- What it does: rocks against the last wheel of a toy's clockwork and slows it by its own inertia. There is no hairspring.
- Datum: its pivot axis, with the wheel's axis 7.4 away.
- Wheel: steel star, 0.5 thick, ten symmetrical teeth, radius 4.8 at the tips and 3.2 at the roots; up to 0.9 N mm and about 23 rev/s.
- Wheel and pallet can each drift 0.15 endwise from their common middle.
- Shaft: 2.0 plain, leading to a 2.1 knurl and a collar to stop on.
- It must start by itself every time and never lock. Oiled once, for life.
- 10,000 a year.

Never locking comes first. The pallet is an anchor with two tips, set 4.25 mm from the wheel's axis and 43° either side of the centre line, so a tooth that pushes one tip out drives the other in. The tips' faces lie 30° and 45° to the wheel's radius there. A tooth then drives them at 34° or more, and it would take a friction of about 0.7 to jam, far above oiled brass on steel.

Brass C260 gives that pairing and adds mass for the inertia. At 1 mm thick the pallet covers the 0.5 mm wheel almost fully, even when both drift apart by 0.3 mm.

It is blanked and pierced from strip, with corners rounded 0.2 mm. The 2.05 mm bore slips over the plain shaft and presses on the knurl. The running speed follows from inertia and torque together, so it has to be measured on a built motor.

CAD program (CadQuery, mm):

```python
"""Pallet. An anchor toward -X: each tooth that pushes one tip out drives the other in."""

from math import cos, radians, sin
import cadquery as cq

KNURL_BORE = 2.05
PALLET_T = 1
PALLET_DISTANCE = 7.4
PALLET_HUB = 2.2
PALLET_TIP_R, PALLET_AIM = 4.25, 43  # where the tips stand about the escape wheel's axis
PALLET_INNER, PALLET_OUTER = 30, 45  # a tip's faces against that radius: a tooth drives either at 34 degrees or more, and locks only above a friction of 0.69


def polar(r, angle):
    return cq.Vector(r * cos(radians(angle)), r * sin(radians(angle)))


tip = cq.Vector(-PALLET_DISTANCE, 0) + polar(PALLET_TIP_R, PALLET_AIM)
half = [cq.Vector(-PALLET_HUB, 0.8), tip + polar(1.5, PALLET_AIM - PALLET_INNER), tip, tip + polar(2, PALLET_AIM + PALLET_OUTER),
        cq.Vector(-1.6, 4.8), cq.Vector(PALLET_HUB, 1.4)]
anchor = [(p.x, -p.y) for p in half] + [(p.x, p.y) for p in reversed(half)]
pallet = (
    cq.Workplane("XY")
    .workplane(offset=-PALLET_T / 2)
    .polyline(anchor)
    .close()
    .extrude(PALLET_T)
    .edges("|Z")
    .fillet(0.2)
    .faces(">Z")
    .workplane(origin=(0, 0, 0))
    .hole(KNURL_BORE)
)

result = pallet
```
